A small gearmotor turns a camera head through a pair of spur gears; this is the driving one. Distances run from the motor's mounting face.

- Motor shaft: 3 mm, 11.5 mm long, with a flat 0.5 mm deep from 3 mm outwards. Its gearhead allows 0.6 N m and should see no side load from the teeth.
- A fixed plain bush, 5 mm bore, lies at 2.5–12.5 round the shaft.
- Mating gear: module 0.5, 41 teeth, profile shift −0.5, hardened 420 stainless, at 14.75–20.75. Centre distance 13.5 mm.
- The gear slips at no more than 1.8 N m.
- Dry gas; slow, in both directions.
- 200 a year.

At 13.5 mm the mating gear leaves room for 13 teeth. So few would be undercut, so they get a profile shift of +0.5, which the gear's −0.5 balances.

At slip the teeth push with 1.8 N m / 10.25 mm = 176 N, or 187 N with the radial share. The bush takes that load: a ground shank of 4.98 mm runs in it for 9.5 mm, and the motor only turns the pinion. The teeth start 2.5 mm beyond the bush. At its mouth the hollow shank sees 187 N × 5.25 mm / 10.4 mm³ = 94 MPa.

The bore follows the flatted shaft with 0.05 mm of room for retaining compound, so the flat carries torque and the bond removes play. The pinion's torque at slip is 1.8 × 13/41 = 0.57 N m, just inside the gearhead's limit.

420 stainless is turned, drilled 2 mm through, hobbed and hardened; then the shank is ground and the flatted bore wire-cut, since at 3.05 mm across and 17.55 mm long it is too slender to broach. The teeth are 5.6 mm wide, inside the gear's 6 mm.

CAD program (CadQuery, mm):

```python
"""Roll pinion. Its shank runs in a bush that takes the teeth's side load, so the gearhead gives torque only. z runs from the motor's face."""

import math
import cadquery as cq

LEAD_IN = 0.5
BRIDGE_FACE = 37
CLUTCH_DISC = 0.5
CLUTCH_WASHER = 0.8
LINING = 0.5
ROLL_SHIM = 1
ROLL_SPRING = 0.95
MINI_LENGTH = 58
MINI_SPARE = 1.5
MINI_SHAFT = 3
MINI_FLAT = 0.5
MINI_FLAT_FROM = 3
ROLL_BEARING_AT = (121, 136)
ROLL_MODULE, ROLL_TEETH, ROLL_SHIFT, ROLL_BACKLASH, ROLL_FACE = 0.5, (13, 41), 0.5, (0.02, 0.08), (5.6, 6)  # pinion and gear
ROLL_MOTOR_AT = BRIDGE_FACE + MINI_SPARE + MINI_LENGTH
ROLL_SHANK_D = 4.98


def wide(span):
    return abs(span[1] - span[0])


def flank(module, teeth, shift, backlash, root, tip, steps=5):
    """(radius, half angle of the tooth) from root to tip, for a 20 degree involute."""
    alpha, r = math.radians(20), module * teeth / 2
    base, involute = r * math.cos(alpha), lambda a: math.tan(a) - a
    half = (module * (math.pi / 2 + 2 * shift * math.tan(alpha)) - backlash) / 2 / r + involute(alpha)
    start = max(base, root)
    radii = [root] * (root < base) + [start + (tip - start) * (k / steps) ** 1.5 for k in range(steps + 1)]
    return [(q, half - involute(math.acos(min(base / q, 1)))) for q in radii]


def gear_outline(module, teeth, shift=0.0, backlash=0.06):
    """An involute gear with a tooth on +x."""
    r = module * teeth / 2 + shift * module
    side = flank(module, teeth, shift, backlash, r - 1.25 * module, r + module)
    point = lambda q, a: (q * math.cos(a), q * math.sin(a))
    (root, root_half), tip = side[0], side[-1][0]
    gear = cq.Workplane("XY").moveTo(*point(root, -root_half))
    for k in range(teeth):
        a, b = 2 * math.pi * k / teeth, 2 * math.pi * (k + 1) / teeth
        rise, fall = [point(q, a - h) for q, h in side], [point(q, a + h) for q, h in side[::-1]]
        gear = (
            gear.spline(rise[1:], includeCurrent=True)
            .threePointArc(point(tip, a), fall[0])
            .spline(fall[1:], includeCurrent=True)
            .threePointArc(point(root, (a + b) / 2), point(root, b - root_half))
        )
    return gear.close()


def d_section(d, flat):
    """A circle with a flat that far along +x."""
    half = math.sqrt((d / 2) ** 2 - flat**2)
    return cq.Workplane("XY").moveTo(flat, half).threePointArc((-d / 2, 0), (flat, -half)).close()


def d_bore():
    """A bore for the flatted shaft of a head motor, with room for retaining compound."""
    return d_section(MINI_SHAFT + 0.05, MINI_SHAFT / 2 - MINI_FLAT + 0.04)


CLUTCH_SIDE = CLUTCH_WASHER + LINING
ROLL_GEAR_AT = ROLL_BEARING_AT[0] - ROLL_SHIM - ROLL_SPRING - CLUTCH_DISC - CLUTCH_SIDE - ROLL_FACE[1]
ROLL_TEETH_AT = ROLL_GEAR_AT + wide(ROLL_FACE) / 2 - ROLL_MOTOR_AT

teeth = (
    gear_outline(ROLL_MODULE, ROLL_TEETH[0], ROLL_SHIFT, ROLL_BACKLASH[0])
    .extrude(ROLL_FACE[0])
    .translate((0, 0, ROLL_TEETH_AT))
)
shank = (
    cq.Workplane("XY", origin=(0, 0, MINI_FLAT_FROM))
    .circle(ROLL_SHANK_D / 2)
    .extrude(ROLL_TEETH_AT - MINI_FLAT_FROM)
    .faces("<Z")
    .chamfer(LEAD_IN)
)
pinion = teeth.union(shank).cut(d_bore().extrude(ROLL_TEETH_AT + ROLL_FACE[0]))

result = pinion
```
